The hand of a light robot arm nods about this pin. Positions are along the pin's axis, from the forearm's centre plane.

The hand turns on two flanged ball bearings of 8 mm bore. Their inner rings, 10.5 mm outside, lie from −13.1 to −8.1 and from 0.1 to 5.1, with nothing between them. The outer rings' flanges face outward, and the rings must not be squeezed together. The forearm holds the pin on one side only, in a lug from 6.6 to 16.6 with an 8 mm bore.

A push rod works the hand in a plane at −33. At worst it pulls with 153 N, which the pin must carry over to the lug.

The hand must come off with hand tools, reached from both ends. Three pins a year, dry and dusty use.

The pin is a cantilever: 153 N acting 39.6 mm from the lug's face bends it with 6.1 N m. I turn it from 303 stainless steel, 7.99 mm on both seats.

Between bearing and lug is 1.5 mm. There the pin has a 16 mm flange, 1 mm thick, which bears on the lug, and a 10.4 mm step, 0.5 thick, which touches only the inner ring.

Each end has an M5 thread, 10 deep, for a screw and washer. On the lug's side the pin stops 0.4 mm short, so the washer clamps the lug. On the other side it is flush with the ring, so the washer keeps the bearing on without squeezing the balls.

The thread on the lug's side reaches just into the flange, so the weakest section is a ring of 8 by 5 mm: 6,060 / 42.6 = 142 MPa, which this steel stands.

CAD program (build123d, mm):

```python
"""Wrist pin."""

from build123d import *

PIN_D = 8
FLANGE = (18, 1.1)
HIGH = (Align.CENTER, Align.CENTER, Align.MAX)
CUT = Mode.SUBTRACT
Z = Vector(0, 0, 1)


def on(point, way=Z):
    """A place whose z points that way."""
    return Location(Plane(Vector(point), z_dir=way))


def corners(profile):
    """The (diameter, z) corners of a turned outline; a third number chamfers its corner."""
    points = []
    for before, (d, z, *size), after in zip(profile[-1:] + profile, profile, profile[1:] + profile[:1]):
        here = Vector(d / 2, z)
        cut = [here + (Vector(n[0] / 2, n[1]) - here).normalized() * size[0] for n in (before, after)] if size else [here]
        points += [(round(2 * p.X, 4), round(p.Y, 4)) for p in cut]
    return points


def turned(profile, mode=Mode.ADD):
    with BuildSketch(Plane.XZ) as section:
        Polygon(*[(d / 2, z) for d, z in corners(profile)], align=None)
    revolve(section.sketch, Axis.Z, mode=mode)


def holes(places, d, depth):
    with Locations(*places):
        Cylinder(d / 2, depth, align=HIGH, mode=CUT)


WRIST_HUB_X = (-12, 4)
WRIST_BEARINGS_X = (WRIST_HUB_X[0] - FLANGE[1], WRIST_HUB_X[1] + FLANGE[1])
WRIST_LUG_X = (WRIST_BEARINGS_X[1] + 1.5, WRIST_BEARINGS_X[1] + 11.5)
WRIST_PIN = [(0, WRIST_BEARINGS_X[0]), (PIN_D - 0.01, WRIST_BEARINGS_X[0], 0.3), (PIN_D - 0.01, WRIST_BEARINGS_X[1]), (10.4, WRIST_BEARINGS_X[1]), (10.4, WRIST_BEARINGS_X[1] + 0.5),
             (16, WRIST_BEARINGS_X[1] + 0.5), (16, WRIST_LUG_X[0]), (PIN_D - 0.01, WRIST_LUG_X[0]), (PIN_D - 0.01, WRIST_LUG_X[1] - 0.4, 0.3), (0, WRIST_LUG_X[1] - 0.4)]

with BuildPart() as pin:
    turned(WRIST_PIN)
    holes([on((0, 0, WRIST_BEARINGS_X[0]), -Z), on((0, 0, WRIST_LUG_X[1] - 0.4))], 5, 10)

result = pin.part
```
